Four small wire terminals sit loose in the window of a rigid block under a soft robot. This cover closes the window and keeps them in their holes while nothing pulls on them. Laboratory staff must be able to take it out and put it back by hand, without glue.

The datum is the window's mouth, 3.1 mm long and 6.6 wide, with straight walls. A slit 1 mm wide runs inward from the mouth through the middle of each end wall, and is open from below. Two terminals hang on each end wall, 4 mm apart and centred 1.5 mm inside the mouth. Their flanges are 2 mm across and 0.4 thick, and their barrels reach 1.8 mm from the flange into the holes. Fine leads are soldered to the flanges further in. The robot's leg tips stand only 0.1 mm beyond the mouth, and the cover must not reach past them. One robot takes one cover, and ten robots are built a year.

A stopper that grips by its own squeeze needs no clip and comes out with tweezers, one tip in each slit, so I mould it in clear silicone of Shore 30A.

It is 3.6 mm long for a 3.1 mm window. The 0.5 mm of squeeze makes it swell against the side walls too, and takes up the scatter of the window's size. Its inner edges are chamfered by 0.3 mm to start it.

The floor is 0.4 mm thick and lies just under the flanges. Unsqueezed, its outer face ends 0.05 mm inside the mouth. But rubber keeps its volume: in the window the floor thickens by 3.6/3.1 to 0.46 mm, and its face ends almost level with the mouth, 0.01 mm beyond it. A floor of 0.5 mm would thicken to 0.58 mm, and its face would stand 0.13 mm beyond the mouth, 0.03 mm past the leg tips. A rib stands 0.6 mm higher, with a round recess of 2.1 mm for each flange. Between opposite recesses it is 2.2 mm long, and about 1.9 mm once squeezed. The flanges leave 2.3 mm, and the end walls hold the rib midway between them, so a terminal can slip back by 0.2 mm at most, and its 1.8 mm barrel stays in its hole. The rib stops 1.05 mm inside the mouth and leaves the room above for the leads.

The model, in CadQuery:

```python
"""Anchor cover. A stopper for the block's window; squeezed between the end walls, it swells against the side walls.
Its rib has a recess for each flange, and keeps the terminals in their holes while nothing pulls on them.
The origin is level with the terminals' axes, 1.5 mm inside the middle of the window's mouth; Z points into the window, and X runs from end wall to end wall."""

import cadquery as cq

LEG_PITCH = 4.7
COIL_Y = 2
FLANGE_D = 2
FLANGE_T = 0.4
SEAT_T = 0.8  # thickness of the block's end walls
PLAY = 0.1
LEAD_IN = 0.3
WINDOW_L = LEG_PITCH - 2 * SEAT_T
WINDOW_W = 6.6
STOPPER_SQUEEZE = 0.5  # between the end walls; it grips in any window that the printer makes
STOPPER_FLOOR = 0.4  # under the terminals; the squeeze thickens it to 0.46
STOPPER_RIB = 0.6  # stands round and behind their flanges

recess = (FLANGE_D + PLAY) / 2
cover = (
    cq.Workplane("XY", origin=(0, 0, -recess - STOPPER_FLOOR))
    .box(WINDOW_L + STOPPER_SQUEEZE, WINDOW_W, STOPPER_FLOOR + STOPPER_RIB, centered=(True, True, False))
    .faces(">Z")
    .edges("|Y")
    .chamfer(LEAD_IN)
)
for side in (1, -1):
    flanges = (
        cq.Workplane("YZ")
        .workplane(offset=side * ((WINDOW_L - PLAY) / 2 - FLANGE_T))
        .pushPoints([(-COIL_Y, 0), (COIL_Y, 0)])
        .circle(recess)
        .extrude(side * WINDOW_L / 2)
    )
    cover = cover.cut(flanges)

result = cover
```
